The top of a tractor's control console, a sheet-steel box 235 mm deep and 770 mm wide, must carry the operator's controls and a signal mast. From the middle of the front edge, in (back, right): a panel with a 140 × 340 mm body sits at (118, -58), with M4 screws 80 and 180 mm from its centre; a stop button for a 22.3 mm hole at (110, 185); an aerial with an M18 foot at (95, 240). The 25 mm mast passes at (172, -305), its foot held by three M5 screws on a 35 mm circle, and runs on to a second support 140 mm lower. Lamp lenses fill 115 mm squares at both front corners. A 100 N push at the mast's top, 857 mm up, loads the lid sideways with about 700 N. 150 a year.

Because the mast has a second support below, its push reaches this sheet along its own plane, where thin steel is stiff. So 2 mm DC01 is enough: 700 N, shared by the three M5 screws of the mast's foot, presses on their holes with about 23 MPa. The lid is laser-cut flat and welded onto the box, with no bends.

Its outline is the box's own, 235 × 770 mm, less a 115 mm square at each front corner for the lenses, and with 4 mm radii at the rear. The panel's opening is 142 × 342 mm, 1 mm free all round. Two millimetres of sheet hold too little thread for M4, so the four panel holes are 5.4 mm, for pressed-in nuts. The button gets its standard 22.3 mm hole and the aerial 18.5 mm. Three 5.5 mm holes round the mast let its foot be screwed from below.

CAD program (CadQuery, mm):

```python
"""Console lid."""

import math
import cadquery as cq

SIDES = (-1, 1)  # left, right
CONSOLE_D = 235
CONSOLE_Y = 385
SHEET = 2
LENS_SIDE = 115
PANEL_AT = (118, -58)
PANEL_CUT = (140, 340)
PANEL_SCREWS = [(PANEL_AT[0] + a * 80, PANEL_AT[1] + b * 180) for a in SIDES for b in SIDES]
STOP_AT, AERIAL_AT, MAST_AT = (110, 185), (95, 240), (172, -305)
FOOT_PCD = 35
MAST_HOLE = 26
CLEAR = {3: 3.4, 4: 4.5, 5: 5.5, 6: 6.6, 8: 9, 10: 11, 12: 13.5}
BUTTON_HOLE = 22.3  # IEC 60947-5-1
M18_HOLE = 18.5  # for the aerial's foot
CLINCH = {4: (5.4, 7.9, 2), 5: (6.4, 8.7, 2), 6: (8.7, 11, 4)}  # self-clinching nuts: hole, body, height
CLINCH_HOLE = CLINCH[4][0]


def polar(radius, angle):
    return radius * math.cos(math.radians(angle)), radius * math.sin(math.radians(angle))


def bolt_circle(pcd, count, start=0):
    return [polar(pcd / 2, start + k * 360 / count) for k in range(count)]


def foot_screws():
    return bolt_circle(FOOT_PCD, 3, 60)


lid = (
    cq.Workplane("XY")
    .box(CONSOLE_D, 2 * CONSOLE_Y, SHEET, centered=(False, True, False))
    .edges("|Z and >X")
    .fillet(2 * SHEET)
)
lenses = (
    cq.Workplane("XY")
    .pushPoints([(0, s * CONSOLE_Y) for s in SIDES])
    .rect(2 * LENS_SIDE, 2 * LENS_SIDE)
    .extrude(SHEET)
)
panel = (
    cq.Workplane("XY")
    .center(*PANEL_AT)
    .rect(PANEL_CUT[0] + 2, PANEL_CUT[1] + 2)
    .extrude(SHEET)
    .edges("|Z")
    .fillet(5)
)
lid = lid.cut(lenses).cut(panel)

for points, d in ((PANEL_SCREWS, CLINCH_HOLE), ([STOP_AT], BUTTON_HOLE), ([AERIAL_AT], M18_HOLE), ([MAST_AT], MAST_HOLE),
                  ([(MAST_AT[0] + x, MAST_AT[1] + y) for x, y in foot_screws()], CLEAR[5])):
    lid = lid.cut(cq.Workplane("XY").pushPoints(points).circle(d / 2).extrude(SHEET))

result = lid
```
